The body links a robot's roll and bend joints. Its datum is the wrist centre, where the roll axis x and the bend axis y cross. The roll reducer's face is at x = -257, with twenty M10 threads on a 202 circle and a 100 mm spigot. The bend reducer meets it at y = -72: fourteen M12 on a 136 circle, seven 10 mm dowels, a 100 spigot. At y = 70 a bearing carrier with a 66 mm pilot and six M6 screws on an 80 circle supports the hand's other side. A hollow shaft on taper bearings, 72 and 85 mm outside, comes along x to greased bevel gears at the centre; one gear, 64 across, goes in from the front. The hand tilts 120° either way, clearing a radius of 86 about y. It carries 500 kg with its centre 590 mm from the datum, among dust, coolant and hot castings. Yearly quantity: 300.

Two crossing bores with faces at their ends suggest a cross-shaped hollow casting, parted through both axes round one core. Ductile iron keeps it stiff and lets the bearing seats be bored directly.

The head is 164 across, 4 mm inside the hand's clearance. Behind it the neck narrows to 120, so that the hand can swing past, then flares to a 230 flange for the roll reducer. At the neck's slim end the bore is 76. The load gives 4.905 × 0.74 = 3.6 kN m there, over 142 cm³, or about 26 MPa.

The bearing seats and a snap-ring groove are cut from the rear, so the hollow shaft goes in as a unit. A 72 mm opening in front passes the 64 mm bevel gear and is then closed by a sealing cap. The dowel holes by the bend reducer are blind and held to a 0.04 zone, as that reducer slides onto its pins. Plugs at top and bottom let grease in and out.

CAD program (CadQuery, mm):

```python
"""Wrist body."""

import math
import cadquery as cq

PITCH = {2.5: 0.45, 3: 0.5, 4: 0.7, 5: 0.8, 6: 1, 8: 1.25, 10: 1.5, 12: 1.75, 16: 2, 20: 2.5}
DRILL_POINT, JIG_POINT, TAP_RUN_OUT = 140, 118, 2.5  # degrees, on the mill and in the drill jig; pitches of core hole under a thread


def near(y, x=0, z=0):
    return cq.Plane((x, y, z), (1, 0, 0), (0, -1, 0))


def far(y, x=0, z=0):
    return cq.Plane((x, y, z), (-1, 0, 0), (0, 1, 0))


def front(x, y=0, z=0):
    return cq.Plane((x, y, z), (0, 1, 0), (1, 0, 0))


def rear(x, y=0, z=0):
    return cq.Plane((x, y, z), (0, -1, 0), (-1, 0, 0))


def top(z, x=0, y=0):
    return cq.Plane((x, y, z), (1, 0, 0), (0, 0, 1))


def under(z, x=0, y=0):
    return cq.Plane((x, y, z), (1, 0, 0), (0, 0, -1))


def polar(radius, angle):
    return radius * math.cos(math.radians(angle)), radius * math.sin(math.radians(angle))


def ring(radius, count, start=0):
    return [polar(radius, start + 360 * k / count) for k in range(count)]


def clusters(radius, groups, count, step, start=0):
    return [polar(radius, start + 360 * g / groups + step * (k - (count - 1) / 2)) for g in range(groups) for k in range(count)]


CENTRE = [(0, 0)]
SEAT_OVER = 0.01
SPIGOT_D = 100
TWIST_DOWEL = (10, 30)
ROLL_CARRIER_BOLTS = clusters(101, 4, 5, 13)
BEND_CARRIER_BOLTS = ring(68, 14, 180 / 14)
BEND_DOWELS = ring(68, 7)
NECK_X, NECK_FLANGE_R, NECK_FLANGE, NECK_R = -257, 115, 24, 60
HEAD_R, HEAD_NEAR, HEAD_FAR, HEAD_ROOM_R, SLEEVE_SEAT = 82, -72, 63, 64, 70
HEAD_CAP, HEAD_CAP_FACE, NECK_THROAT = (72, 9), (78, 72), 67  # the cap lies under a spot face: across, from the centre
BEARING_SLEEVE, BEARING_SLEEVE_SCREWS = (66, 31, 100, 19), ring(40, 6, 30)  # pilot and body: across, long
BEARINGS = {"32910": (50, 72, 15), "32912": (60, 85, 17)}
SNAP_RINGS = {85: (86.8, 3.4, 2.5)}  # series SB for bores: groove, height, thickness
GROOVE_PLAY = 0.1
LARGE_SHIM = (45.1, 50, 1)
QUILL_SHIM = (75, 84.9, 2)


def housed(size):
    """Bore and depth of the seat for a bearing's outer ring (M7)."""
    return BEARINGS[size][1] - SEAT_OVER, BEARINGS[size][2]


LARGE_MITRE_END = 66
LARGE_RACE = LARGE_MITRE_END + LARGE_SHIM[2]
QUILL_RACE = 170
QUILL_END = 204
QUILL_SEAL = (60, 90, 8)
NECK_GROOVE = QUILL_RACE + BEARINGS["32912"][2] + QUILL_SHIM[2]
CONE_END = LARGE_RACE + BEARINGS["32910"][2]


def radial(plane, radius, angle):
    """The plane that touches a cylinder about a plane's normal."""
    spot = plane.toWorldCoords(polar(radius, angle))
    return cq.Plane(spot, plane.zDir, spot - plane.origin)


def zero_hole(plane, radius, angle):
    """Each axis has one on either side of its joint. They take a two-pin gauge only at zero, where the encoder is set."""
    return radial(plane, radius, angle), CENTRE, 6, 8, "ream", JIG_POINT


WRIST_HOLES = {
    "flange": (front(NECK_X + NECK_FLANGE), ROLL_CARRIER_BOLTS, 11, NECK_FLANGE + 1),
    "carrier": (near(HEAD_NEAR), BEND_CARRIER_BOLTS, 12, 25, "tap"),
    "dowels": (near(HEAD_NEAR), BEND_DOWELS, TWIST_DOWEL[0], TWIST_DOWEL[1] / 2, "ream"),
    "grease inlet": (top(HEAD_R), CENTRE, 10, HEAD_R - HEAD_ROOM_R + 4, "tap"),
    "grease outlet": (under(-HEAD_R), CENTRE, 10, HEAD_R - HEAD_ROOM_R + 4, "tap"),
    "roll zero": zero_hole(front(NECK_X + NECK_FLANGE / 2), NECK_FLANGE_R, 45),
    "bend zero": zero_hole(far(45), HEAD_R, 90),
    "sleeve": (far(SLEEVE_SEAT), BEARING_SLEEVE_SCREWS, 6, 11, "tap")}


def outline(points):
    """A polygon; a corner's third number rounds it."""
    corners = [p[:2] for p in points]
    sketch = cq.Sketch().polygon(corners + corners[:1])
    for u, v, size in (p for p in points if len(p) > 2):
        sketch = sketch.vertices(cq.NearestToPointSelector((u, v, 0))).fillet(size).reset()
    return sketch


def turned(section, plane):
    """Revolves a half section (radius, height) about a plane's normal."""
    half = cq.Plane(plane.origin, plane.xDir, plane.yDir * -1)
    return cq.Workplane(half).placeSketch(outline(section)).revolve(360, (0, 0, 0), (0, 1, 0))


def seat(d, depth, plane, lead=0.8):
    """A machined bore with its lead-in."""
    return turned([(0, 0), (d / 2 + lead, 0), (d / 2, -lead), (d / 2, -depth), (0, -depth)], plane)


def core_drill(d, depth, kind):
    """Size and full depth of the drill that opens a hole."""
    if kind == "tap":
        return round(d - PITCH[d] + 0.01, 1), depth + TAP_RUN_OUT * PITCH[d]
    if kind == "ream":
        return d - 0.2, depth + 1
    return d, depth


def drill(plane, points, d, depth, kind="drill", point=DRILL_POINT):
    """The tools for a pattern of holes, with their drill points."""
    core, deep = core_drill(d, depth, kind)
    full = deep if kind == "ream" else depth
    step = [(d / 2, -full), (core / 2, -full)]
    tip = [(core / 2, -deep), (0, -deep - core / 2 / math.tan(math.radians(point / 2)))]
    section = list(dict.fromkeys([(0, 0), (d / 2, 0), *step, *tip]))
    tool = turned(section, top(0)).val()
    return cq.Workplane(plane).pushPoints(points).eachpoint(lambda loc: tool.moved(loc), True)


def wrist_skin():
    bolted = NECK_X + NECK_FLANGE
    neck = turned([(0, NECK_X), (NECK_FLANGE_R, NECK_X), (NECK_FLANGE_R, bolted), (90, bolted), (90, bolted + 6),
                   (78, bolted + 16, 20), (NECK_R, -150, 120), (NECK_R, -20), (0, -20)], front(0))
    head = turned([(0, HEAD_NEAR), (HEAD_R, HEAD_NEAR), (HEAD_R, HEAD_FAR, 8), (49, HEAD_FAR), (48, SLEEVE_SEAT), (0, SLEEVE_SEAT)], far(0))
    return neck.union(head)


def wrist_room():
    head = turned([(0, HEAD_NEAR - 20), (SPIGOT_D / 2, HEAD_NEAR - 20), (SPIGOT_D / 2, HEAD_NEAR + 8), (52, HEAD_NEAR + 8), (52, -38), (HEAD_ROOM_R, -25, 10),
                   (HEAD_ROOM_R, 30, 10), (50, 50, 8), (BEARING_SLEEVE[0] / 2, 50), (BEARING_SLEEVE[0] / 2, SLEEVE_SEAT + 20), (0, SLEEVE_SEAT + 20)], far(0))
    cone, cup, seal = housed("32910")[0] / 2, housed("32912")[0] / 2, QUILL_SEAL[1] / 2
    neck = turned([(0, NECK_X - 20), (SPIGOT_D / 2, NECK_X - 20), (SPIGOT_D / 2, NECK_X + 8), (52, NECK_X + 8), (52, -QUILL_END - 1, 4), (seal, -QUILL_END - 1),
                   (seal, QUILL_SEAL[2] - QUILL_END), (cup, QUILL_SEAL[2] - QUILL_END), (cup, 4 - QUILL_RACE), (38, 4 - QUILL_RACE), (38, -CONE_END - 2), (cone, -CONE_END), (cone, -LARGE_RACE),
                   (NECK_THROAT / 2, -LARGE_RACE), (NECK_THROAT / 2, -59), (39, -59), (51, -47, 4), (51, -10),
                   (HEAD_CAP[0] / 2 - 3, -10), (HEAD_CAP[0] / 2 - 3, HEAD_R + 20), (0, HEAD_R + 20)], front(0))
    return head.union(neck)


body = wrist_skin().cut(wrist_room())
body = body.cut(cq.Workplane(front(HEAD_CAP_FACE[1])).circle(HEAD_CAP_FACE[0] / 2).extrude(HEAD_R - HEAD_CAP_FACE[1]))
body = body.cut(seat(HEAD_CAP[0], 34, front(HEAD_CAP_FACE[1])))
body = body.cut(seat(QUILL_SEAL[1], QUILL_SEAL[2], rear(-QUILL_END - 1)))
body = body.cut(seat(*housed("32912"), rear(QUILL_SEAL[2] - QUILL_END)))
groove_d, _, ring_thickness = SNAP_RINGS[BEARINGS["32912"][1]]
body = body.cut(cq.Workplane(rear(-NECK_GROOVE)).circle(groove_d / 2).extrude(ring_thickness + GROOVE_PLAY))
body = body.cut(seat(SPIGOT_D, 8, rear(NECK_X)))
body = body.cut(seat(SPIGOT_D, 8, near(HEAD_NEAR)))
body = body.cut(seat(BEARING_SLEEVE[0], 8, far(SLEEVE_SEAT)))
for holes in WRIST_HOLES.values():
    body = body.cut(drill(*holes))

result = body
```
